- Moves an exoskeleton's upper shin along a hand-turned steel M10 × 1.5 screw, to set the leg's length.
- Datum: the screw's axis, upright; heights from this part's middle.
- Side plate: inner face 13 mm outward. In it is a pocket 14.1 mm wide, 48.1 mm tall and 2 mm deep, with corners of 3.5 mm radius, centred 17 mm behind the axis. An M6 clearance hole lies 16 mm below its centre; the plate is 6 mm thick there.
- A guide block passes 11 mm ahead of the axis, and a wall lies 15 mm inward.
- Stops on the screw are 168 mm apart. Travel between them: 150 mm.
- The lower stop is a lug round the screw; a second lug begins 12 mm above the upper stop. Both reach 10 mm to the front, to the rear and outward of the axis.
- Load: 1.7 kN along the screw when the patient stands on one leg. It is turned only with the foot off the floor.
- Both legs use it: 100 a year.

A steel screw turning under hand force runs well in phosphor bronze, so the nut is milled from bronze bar.

The stops leave 168 - 150 = 18 mm for the threaded body. That gives 12 turns of M10, and 1.7 kN loads the thread flanks with about 6 MPa.

The load should not rest on the screw's friction, so a 14 × 48 mm block fits the plate's pocket 2 mm deep. Between its rounded corners the end is flat for 6.8 mm, so it carries 1.7 kN on 13.6 mm², or 125 MPa; drawn phosphor bronze yields at over 200 MPa. The load acts 14 mm inward of the pocket and tips the lower end off the plate. The M6 screw there holds it with about 0.6 kN.

There is a second M6 thread, 16 mm above the middle. Turned over, the same nut fits the other leg. The body reaches 9 mm ahead of the axis, 2 mm clear of the guide block.

A plain 14 × 48 mm block would have no working clearance to the lugs: its front face would lie 10 mm behind the axis, level with their rear faces, and could jam on the lower one in the lowest 11 mm of the travel. In the top 3 mm its rounded corner would pass the upper one with only 0.05 mm to spare, and could jam there too. So above and below the body that face is set back, and clears both lugs by 1 mm. It is milled from the block's two ends with an 8 mm cutter, whose round runs out just short of the plate; the 2 mm in the pocket stay 14 mm wide.

CAD program (FreeCAD, mm):

```python
"""Shin nut. The shin screw's nut, keyed into the side plate. The screw's axis lies along y; x points forward and z outward."""

import FreeCAD as App
import Part
from FreeCAD import Vector

SHIN_RANGE = (-56, 94)
WAVE_GAP = 0.6
PLATE_FLOOR = 220
SHIN_SETTING, SHIN_NUT_SCREW = (-127, 207), (-144, 62)
SHIN_LUG_Z, SHIN_NUT_Z, NUT_KEY, KEY_DEPTH, LOCKNUT_H = (193, 205), 78, (7, 24), 2, 11.4
SHIN_NUT_HALF = SHIN_LUG_Z[0] - WAVE_GAP - LOCKNUT_H - SHIN_RANGE[1] - SHIN_NUT_Z
LUG_REACH, LUG_GAP, CUTTER_R = 10, 1, 4  # the lugs' reach to the rear and outward of the screw's axis


def box(x0, x1, y0, y1, radius, lo, hi):
    """A block from lo to hi along z, with its upright edges rounded."""
    block = Part.makeBox(x1 - x0, y1 - y0, hi - lo, Vector(x0, y0, lo))
    return block.makeFillet(radius, [e for e in block.Edges if e.BoundBox.ZLength > 0.01])


reach, drop = SHIN_NUT_SCREW[0] - SHIN_SETTING[0], SHIN_NUT_Z - SHIN_NUT_SCREW[1]
half, floor = SHIN_NUT_HALF, PLATE_FLOOR - SHIN_SETTING[1]

key = box(reach - NUT_KEY[0], reach + NUT_KEY[0], -NUT_KEY[1], NUT_KEY[1], 3.6, 1, floor + KEY_DEPTH)
body = box(reach, 9, -half, half, 2, -9, floor)
part = key.fuse(body).removeSplitter()

front, outer = -LUG_REACH - LUG_GAP, LUG_REACH + CUTTER_R
tools = []
for side in (1, -1):  # above and below the body the block is set back, to pass the lugs; the cutter's round runs out short of the pocket
    lo, hi = sorted((side * half, side * NUT_KEY[1]))
    cutter = Part.makeBox(-front, hi - lo, outer, Vector(front, lo, 0))
    corner = [e for e in cutter.Edges
              if abs(e.CenterOfMass.x - front) < 0.01 and abs(e.CenterOfMass.z - outer) < 0.01]
    tools.append(cutter.makeFillet(CUTTER_R, corner))

tools.append(Part.makeCylinder(10 / 2, 2 * half, Vector(0, -half, 0), Vector(0, 1, 0)))
for y in (-drop, drop):
    tools.append(Part.makeCylinder(6 / 2, floor + KEY_DEPTH - 1, Vector(reach, y, 1)))

for tool in tools:
    part = part.cut(tool)

result = part.removeSplitter()
Part.show(result)
```
